Three small tool holders clamp onto this upright post, at any height and angle. It swings round a vertical axis 156 mm away, so its weight counts.

From its lower end as datum, the holders' middles sit at 96, 216 and 356 mm, and the top holder is flush with the post's upper end. The holders are 12 mm thick and have 28 mm bores. At the bottom a steel plug, 24.57 mm in diameter and 25 mm long, is pressed in and joins the post to the crank. Each holder carries a 0.5 kg tool. A hard stop bends the foot with up to 27 Nm. The post is in plain view and must not mark when holders are moved. 50 a year.

Free height and angle call for a plain round post, and a tube gives the stiffness at little weight. Drawn 6061 tube, 28 mm with a 2 mm wall, weighs about 0.16 kg at the 362 mm needed. It has to be faced, bored, polished and then hard-anodised.

The lower end is bored to 24.5 mm for the plug, since the drawn bore is not exact enough for a press fit. That leaves 1.75 mm of wall. In a hard stop the bending stress there is 27,000 / 892 mm³ = 30 MPa. The press fit loads the wall far more: the plug is 0.07 mm oversize and stretches it with up to 69,000 × 0.07 / 24.5 = 197 MPa. Together that is 227 MPa at worst, against a yield strength of 240 MPa for drawn 6061-T6. The wall holds, but with little to spare, so the tube must be ordered in the T6 temper and the plug made no larger.

Stiffness matters too: 10 N at the top holder bends the tube by 10 × 356³ / (3 × 69,000 × 13,900) = 0.16 mm. The bore runs out in a short cone behind the plug, without a sharp step. Both outer edges have 0.3 mm chamfers, so holders slide on without catching.

A polish alone is not enough: the holders' anodised bores are harder than bare aluminium and mark it when they are moved. So the post is hard-anodised, 25 µm thick, over the polish. That turns it grey and adds 0.025 mm to the diameter, which the split holders take up. The plug's bore is masked, since the same layer there would leave the plug 0.095 mm oversize and load the wall with up to 69,000 × 0.095 / 24.5 = 268 MPa, which is beyond yield.

The model, in build123d:

```python
"""Tube."""

from build123d import *

EDGE = 0.5  # lead-in and edge chamfer
CRANK_Z = 175
CRANK_BOSS = 20
TUBE_D, TUBE_WALL, TUBE_TOP = 28, 2, 553  # before hard anodising, 25 µm thick, with the plug's bore masked
TUBE_SEAT = 6
PLUG_D, PLUG_L, PLUG_FLANGE = 24.5, 25, 2
TUBE_Z = CRANK_Z + CRANK_BOSS - TUBE_SEAT + PLUG_FLANGE


def contour(corners):
    """The (radius, z) points of a turned section from its corners (diameter, z) or (diameter, z, chamfer)."""
    spots, points = [Vector(c[0] / 2, c[1]) for c in corners], []
    for k, corner in enumerate(corners):
        if len(corner) == 2:
            points.append(spots[k])
        else:
            points += [spots[k] + (spots[j % len(spots)] - spots[k]).normalized() * corner[2] for j in (k - 1, k + 1)]
    return [(p.X, p.Y) for p in points]


def half_section(corners):
    with BuildSketch(Plane.XZ) as section:
        Polygon(*contour(corners), align=None)
    return section.sketch


def tube_corners():
    length, bore = TUBE_TOP - TUBE_Z, TUBE_D - 2 * TUBE_WALL
    return [(TUBE_D, 0, 0.3), (TUBE_D, length, 0.3), (bore, length), (bore, PLUG_L + 3), (PLUG_D, PLUG_L + 1), (PLUG_D, 0, EDGE)]


with BuildPart() as tube:
    revolve(half_section(tube_corners()), axis=Axis.Z)

result = tube.part
```
